An air piston works a compressor's intake valve through this stem. Datum: the top of the stem's head, a separate part at the lower end; z up.

- Head: M8 thread, 12 mm deep, below the datum.
- Piston: its underside is at z = 116, with an M8 thread 10 mm deep above.
- A valve disc with a 12 mm bore slides on the stem between z = 0 and 35.
- A fixed bronze guide with a 12 mm bore runs on it between z = 72 and 113.
- Stroke 15 mm, many times an hour.
- To shut the valve, the piston pulls with up to 2.2 kN.
- Damp intake air with oil mist. The stem must neither rust nor stick.
- 800 a year.

Both sliding bores are 12 mm, so one plain diameter serves the whole length. That lets the stem be ground centreless from bar, straight and smooth from end to end. It is ground to 11.94 mm, which leaves 0.06 mm of play in disc and guide. Stainless 303 does not rust in the damp air and threads well.

The shoulders are 116 mm apart, and head and piston are tightened against them. Each end is threaded M8 and 10 mm long, as much as the piston can take.

A relief behind each thread lets the parts seat fully on the shoulders. At 6.1 mm it is the weakest section: 2200 / 29.2 = 75 MPa, well within what this steel bears. The shoulders' edges are chamfered by only 0.3 mm, to keep their faces wide.

The model, in CadQuery:

```python
"""Intake stem."""

import math
import cadquery as cq

M8 = (8, 1.25)
POPPET_SEAT_Z = 30
CYLINDER_Z = 112
PISTON_Z = CYLINDER_Z + 28
STEM_D = 12
POPPET_T = 6
STEM_THREAD = 10
STEM_Z = POPPET_SEAT_Z - POPPET_T
STEM_L = PISTON_Z - STEM_Z


def threaded_end(thread, shoulder, tip):
    """The corners of a male thread, from the relief at its shoulder to its chamfered tip."""
    radius, way = thread[0] / 2, math.copysign(1, tip - shoulder)
    d, width = thread[0] - round(1.5 * thread[1], 1), math.ceil(1.3 * thread[1])
    relief, rise = shoulder + way * width, way * (radius - d / 2)
    return [(d / 2, shoulder), (d / 2, relief), (radius, relief + rise), (radius, tip - rise), (d / 2, tip)]


radius, tip = STEM_D / 2 - 0.03, STEM_L + STEM_THREAD
chamfer = 0.3

profile = [
    (0, -STEM_THREAD),
    *threaded_end(M8, 0, -STEM_THREAD)[::-1],
    (radius - chamfer, 0),
    (radius, chamfer),
    (radius, STEM_L - chamfer),
    (radius - chamfer, STEM_L),
    *threaded_end(M8, STEM_L, tip),
    (0, tip),
]

result = cq.Workplane("XZ").polyline(profile).close().revolve(360, (0, 0, 0), (0, 1, 0))
```
